We need the cover for the front end of a warehouse shuttle, 300 a year. Datum: shuttle centre, x forward, z from the rail, mm.

It is held by M5 screws on two posts at x 234, y ±152, with tops at z 238, and at x 434.6, y ±100, z 232 on a lip that falls 27.8° forward. Below it, the inner wall ends at z 173. The front panel, 680 wide with its face at x 462, ends at z 164, or at 179 within y ±219. Charging rollers need y ±50 up to z 198. Wheels swing below z 130.

Sensors at z 192 look sideways at x 252 and 384, forward at y ±276, and across the bed at y ±327.5. Leads inside rise to z 213, but only beyond y ±229.

On top go an aerial post (M5, x 362, y 62) with its lead, and a start and a stop button, both with 16 mm threads. The stop button stands 27 tall and must not be pressed by accident.

The hood carries only itself and its fittings, so I vacuum-form it from ABS, drawn 3 mm thick. Forming stretches the sheet to about 2.2 times its area, so 3 mm sheet would end at 1.4 mm on average. It must start as 6 mm sheet, blown up before it meets the tool so that it thins evenly, which leaves about 2.8 mm. At 300 a year a simple form tool suits it. The upright walls lean 2° to release, and the outer corners have 5 mm radii.

The top lies at z 241, one skin above the posts, and the front bevel follows the lip. Both buttons stand in a well 104 x 86 mm and 26 mm deep, with walls at 12°. The stop button then rises only 1 mm above the top. The well's rim and the edge of its floor have 5 mm radii too, because over sharp edges the sheet would thin and crack.

Above the wheels the side edge runs at z 153, which leaves them 23 mm. The openings for sensors, rollers and panel are routed after forming, so they need no slides in the tool. The side openings at x 252 run forward to x 267 on the outside, which is x 264.7 on the inner face, because the sensor's front eye reaches x 261. If they ended at x 261 on the outside, the wall would cover 2.3 mm of that eye. The fixing holes are 6.6 mm for M5 screws, because a formed shell varies more than the metal under it.

CAD program (build123d, mm):

```python
"""Front hood."""

import math
from build123d import *

CLEAR = {3: 3.4, 4: 4.5, 5: 5.5, 6: 6.6}
HALF_W, WALL_X, FLARE_X, FLARE_Y, SEAM_Z = 340, 216, 228, (238, 272), 175
HOOD_T, HOOD_R, HOOD_FOOT, HOOD_CHAMFER = 3, 5, 130, (12, 7)
DRAFT = 2  # upright walls lean
TAB_X, NOTCH_X, NOTCH_Z = (233.5, 268), 294, 153
FRONT = dict(end=462, top=241, bevel=(38, 20), rim=((439, NOTCH_Z), (439, 165)), window=(389, 40), wall=450, bar=465, studs=(124, 166))
REAR = dict(end=410, top=231, bevel=(25, 18), rim=((380, NOTCH_Z), (392, 161)), window=(378, 36), wall=408, bar=443, studs=(118, 136))  # the rear hood's sizes, not used for this part
WINDOW_Z, CORNER_NOTCH, CORNER_NOTCH_Z, SLOT_Y, SLOT_Z = (182, 197), (267, 322), (182, 199), (230, 328), (186, 203)  # the notch clears the sensor's front eye, which reaches x 261
WINDOW_R, WINDOW_OFF = 20, 9  # the windows' ends slant
BULGE = 6
APRON_Y, APRON_Z, CONTACT_Y, CONTACT_H, CONTACT_Z = 220, 180, 50, 20, (143, 190)
WELL, WELL_DEEP, WELL_DRAFT = (304, -168, 104, 86), 26, 12  # x, y, length, width
STOP_AT, BUTTON_AT, BUTTON_HOLE = (297, -178), (327, -166), 16.2
WELL_Z = FRONT["top"] - WELL_DEEP
POST_AT = (362, 62)
GROMMET_AT = (303, 129)
GROMMET_D = 12
SERVICE_SLOT, SERVICE_Z, SERVICE_R = (-285, 16), (194, 216), 10
HOOD_SCREW_X = 234
HOOD_SCREW_Y = 152
BEVEL_SCREW = (436, 100)
UP = (0, 0, 1)
BASE, TOP = (Align.CENTER, Align.CENTER, Align.MIN), (Align.CENTER, Align.CENTER, Align.MAX)
SIDES = (1, -1)


def sin(degrees):
    return math.sin(math.radians(degrees))


def cos(degrees):
    return math.cos(math.radians(degrees))


def tan(degrees):
    return math.tan(math.radians(degrees))


def at(x, y, z, axis=UP, across=None):
    """A place whose own z points along axis and whose own x along across."""
    return Location(Plane((x, y, z), x_dir=across, z_dir=axis))


BEVEL = math.degrees(math.atan2(FRONT["bevel"][1], FRONT["bevel"][0]))


def on_bevel(y, under=0):
    """A screw's place in the front hood's bevel, so far under its skin."""
    x = BEVEL_SCREW[0]
    z = FRONT["top"] - (x - FRONT["end"] + FRONT["bevel"][0]) * tan(BEVEL)
    return at(x, y, z, (sin(BEVEL), 0, cos(BEVEL))) * Pos(0, 0, -under)


def drilled(d, depth):
    Cylinder(d / 2, depth, align=TOP, mode=Mode.SUBTRACT)


def outline(points, radius=0):
    """A flat shape through points; a third number, or else radius, rounds that corner."""
    with BuildSketch() as shape:
        Polygon(*[p[:2] for p in points], align=None)
        for p in points:
            if r := p[2] if len(p) > 2 else radius:
                fillet(shape.vertices().sort_by_distance((*p[:2], 0))[0], r)
    face = shape.face()
    return face if face.normal_at().Z > 0 else -face


def hood_skin(hood, inset, foot):
    """A hood as a solid, so far inside its skin, down to the height foot."""
    grow = (SEAM_Z - foot) * tan(DRAFT) - inset / cos(DRAFT)
    top, (run, drop) = hood["top"] - inset, hood["bevel"]
    chord = SLOT_Y[1] - SLOT_Y[0]
    bulge_r = chord**2 / (8 * BULGE) + BULGE / 2
    with BuildPart() as skin:
        with BuildSketch(Plane.XY.offset(foot)):
            side = [(WALL_X, FLARE_Y[0]), (FLARE_X, FLARE_Y[1]), (FLARE_X, HALF_W), (hood["end"], HALF_W)]
            Polygon(*[(x, -y) for x, y in side], *side[::-1], align=None)
            offset(amount=grow, kind=Kind.INTERSECTION)
        extrude(amount=top - foot, taper=DRAFT)
        split(bisect_by=Plane((hood["end"] - run, 0, hood["top"]), z_dir=(drop, 0, run)).offset(-inset), keep=Keep.BOTTOM)
        for s in SIDES:
            edge = HALF_W - (hood["top"] - SEAM_Z) * tan(DRAFT) - HOOD_CHAMFER[0]
            split(bisect_by=Plane((0, s * edge, hood["top"]), z_dir=(0, s * HOOD_CHAMFER[1], HOOD_CHAMFER[0])).offset(-inset), keep=Keep.BOTTOM)
        fillet([e for e in skin.edges() if e.bounding_box().max.Z > foot + 1], HOOD_R - inset)
        if hood is FRONT:
            with BuildSketch(Plane.XY.offset(hood["top"])):
                with Locations(WELL[:2]):
                    RectangleRounded(WELL[2] + 2 * inset, WELL[3] + 2 * inset, 14 + inset)
            extrude(amount=-WELL_DEEP - inset, taper=WELL_DRAFT, mode=Mode.SUBTRACT)
            # the well's rim and then its floor edge are rounded, so that the sheet doesn't crack there
            fillet(skin.faces().sort_by(Axis.Z)[-1].inner_wires()[0].edges(), HOOD_R - inset)
            fillet(skin.faces().sort_by_distance((*WELL[:2], top - WELL_DEEP))[0].edges(), HOOD_R + inset)
        # a lip swells under each end slot
        high = sum(SLOT_Z) / 2 - inset - foot
        lip = Solid.make_cone(bulge_r + grow, bulge_r + grow - high * tan(DRAFT), high)
        for s in SIDES:
            swell = Pos(hood["end"] + BULGE - bulge_r, s * sum(SLOT_Y) / 2, foot) * Rot(0, 0, 180) * lip
            add(swell.split(Plane.YZ.offset(hood["end"] - 2 * HOOD_T - 1), Keep.TOP).split(Plane((0, s * (HALF_W - HOOD_R - 2), 0), z_dir=(0, -s, 0)), Keep.TOP))
    return skin.part


def hood_rim(hood):
    """The lower edge of a hood's side, from the bed outward."""
    return [(WALL_X - 10, SEAM_Z), (TAB_X[0], SEAM_Z), (TAB_X[0], HOOD_FOOT), (TAB_X[1], HOOD_FOOT), (NOTCH_X, NOTCH_Z), *hood["rim"], (hood["end"] + 20, hood["rim"][1][1])]


def hood_windows(hood):
    """The openings in a hood's walls: each is the sweep of a disc (centre line, radius, heights)."""
    reach = lambda r, off: math.sqrt(r * r - off * off)
    beside, ahead, behind = HALF_W + WINDOW_OFF, hood["end"] + BULGE + WINDOW_OFF, FLARE_X - WINDOW_OFF
    side, end = reach(WINDOW_R, WINDOW_OFF), reach(WINDOW_R, BULGE + WINDOW_OFF)
    x, length = hood["window"]
    windows = []
    for s in SIDES:
        windows += [
            ([(x - length / 2 + side - 1, s * beside), (x + length / 2 - side + 1, s * beside)], WINDOW_R, WINDOW_Z),
            ([(CORNER_NOTCH[0] - side, s * beside), (behind, s * beside), (behind, s * (CORNER_NOTCH[1] + side))], WINDOW_R, CORNER_NOTCH_Z),
            ([(ahead, s * (SLOT_Y[0] + end)), (ahead, s * (SLOT_Y[1] - end))], WINDOW_R, SLOT_Z),
        ]
    if hood is REAR:
        y, width = SERVICE_SLOT
        x = FLARE_X - SERVICE_R / 2 + 0.5
        windows.append(([(x, y - width / 2 + SERVICE_R - 2.5), (x, y + width / 2 - SERVICE_R + 2.5)], SERVICE_R, SERVICE_Z))
    return windows


def hood_shell(hood):
    with BuildPart() as shell:
        add(hood_skin(hood, 0, HOOD_FOOT - 1))
        add(hood_skin(hood, HOOD_T, HOOD_FOOT - 2), mode=Mode.SUBTRACT)
        rim = hood_rim(hood)
        extrude(Plane.XZ * outline([*rim, (rim[-1][0], 0), (rim[0][0], 0)]), amount=2 * HALF_W, both=True, mode=Mode.SUBTRACT)
        for line, r, (low, high) in hood_windows(hood):
            with BuildSketch(Plane.XY.offset(low)):
                for a, b in zip(line, line[1:]):
                    SlotCenterPoint((Vector(a) + Vector(b)) / 2, b, 2 * r)
            extrude(amount=high - low, mode=Mode.SUBTRACT)
        with Locations([(HOOD_SCREW_X, s * HOOD_SCREW_Y, hood["top"]) for s in SIDES]):
            drilled(CLEAR[6], HOOD_T)
    return shell.part


with BuildPart() as hood:
    add(hood_shell(FRONT))
    with Locations((FRONT["end"], 0, 0)):
        Box(20, 2 * APRON_Y, APRON_Z, align=BASE, mode=Mode.SUBTRACT)
        Box(20, 2 * CONTACT_Y, CONTACT_Z[1] + CONTACT_H / 2, align=BASE, mode=Mode.SUBTRACT)
    with Locations([on_bevel(s * BEVEL_SCREW[1]) for s in SIDES]):
        drilled(CLEAR[6], HOOD_T)
    with Locations((*STOP_AT, WELL_Z), (*BUTTON_AT, WELL_Z)):
        drilled(BUTTON_HOLE, HOOD_T)
    with Locations((*POST_AT, FRONT["top"])):
        drilled(CLEAR[5], HOOD_T)
    with Locations((*GROMMET_AT, FRONT["top"])):
        drilled(GROMMET_D, HOOD_T)

result = hood.part
```
